Behind the radiator of a generator set, hot air should be led upward and out, while the fuel tank below the deck is shielded from the silencer above; the same part has to steady the silencer's two stainless legs. The legs are upright channels, 160 mm wide along the air's path and 28 mm deep, and stand from 110 to 82 mm on one side of the radiator's middle and from 140 to 168 mm on the other. From the legs' centre line the radiator's bulkhead is 248 mm upstream and the outlet wall 158 mm downstream; the radiator's core is 560 mm wide and starts 197 mm above the deck, and a filler hose passes 290 mm from the middle. One goes into each of 300 sets a year.

A single sloping sheet can do all three jobs if the legs pass through it. It is 1.5 mm thick and of stainless 304 like the legs, so it is welded to them and needs no paint near the silencer.

The sheet is 560 mm wide, as wide as the core, which leaves 10 mm to the filler hose. It rises at 14 degrees toward the outlet. Its upstream edge lies 182 mm above the deck, 15 mm below the core, so the lowest air also passes over it. The sheet hides most of the deck, and the tank below, from the silencer.

Two slots take the legs. An upright leg of 160 mm cuts a sheet at this slope over 160 / cos 14° = 165 mm, so the slots are 165.6 x 28.3 mm. Welded there, the sheet ties the legs together about 237 mm above the deck.

Both long edges are folded down by 20 mm, which stiffens the thin sheet across its width.

The model, in FreeCAD:

```python
"""Outlet guide. Turns the radiator's air upward, keeps the silencer's heat off the tank, and braces its legs.

Drawn lying flat; in the set it is tilted by GUIDE_SLOPE about y. x runs up the slope toward the outlet, from the legs'
centre line; y runs from the radiator's middle to the left, seen along the air's path; z = 0 is the middle of the sheet's thickness.
"""

import math
import FreeCAD as App
import Part
from FreeCAD import Vector

WELD_GAP = 0.3
SHROUD_T = 1.5
SILENCER_LEG_YS = (-110, 140)
SILENCER_LEG_W = 160
SILENCER_LEG_FLANGE = 28
GUIDE_SLOPE = 14
GUIDE_REACH = (-228, 108)
GUIDE_W = 560
GUIDE_EDGE = 20

(low, high), slope = GUIDE_REACH, math.radians(GUIDE_SLOPE)


def block(inset, radius):
    """The guide's outline as a solid block, inset at its sides and top, with its two long top edges rounded."""
    top = SHROUD_T / 2 - inset
    box = Part.makeBox(high - low - 2 * inset, GUIDE_W, GUIDE_EDGE - inset,
                       Vector(low + inset, -GUIDE_W / 2, SHROUD_T / 2 - GUIDE_EDGE))
    edges = [e for e in box.Edges
             if abs(e.CenterOfMass.z - top) < 1e-6 and abs(e.CenterOfMass.y) < 1e-6]
    return box.makeFillet(radius, edges)


# A folded U, open downward; bends have an inside radius of one thickness.
guide = block(0, 2 * SHROUD_T).cut(block(SHROUD_T, SHROUD_T))

slot_l = SILENCER_LEG_W / math.cos(slope) + SHROUD_T * math.tan(slope) + WELD_GAP
slot_w = SILENCER_LEG_FLANGE + WELD_GAP
for y in SILENCER_LEG_YS:
    corner = Vector(-slot_l / 2, y + SILENCER_LEG_FLANGE / 2 - slot_w / 2, -SHROUD_T / 2)
    guide = guide.cut(Part.makeBox(slot_l, slot_w, SHROUD_T, corner))

result = guide.removeSplitter()
Part.show(result)
```
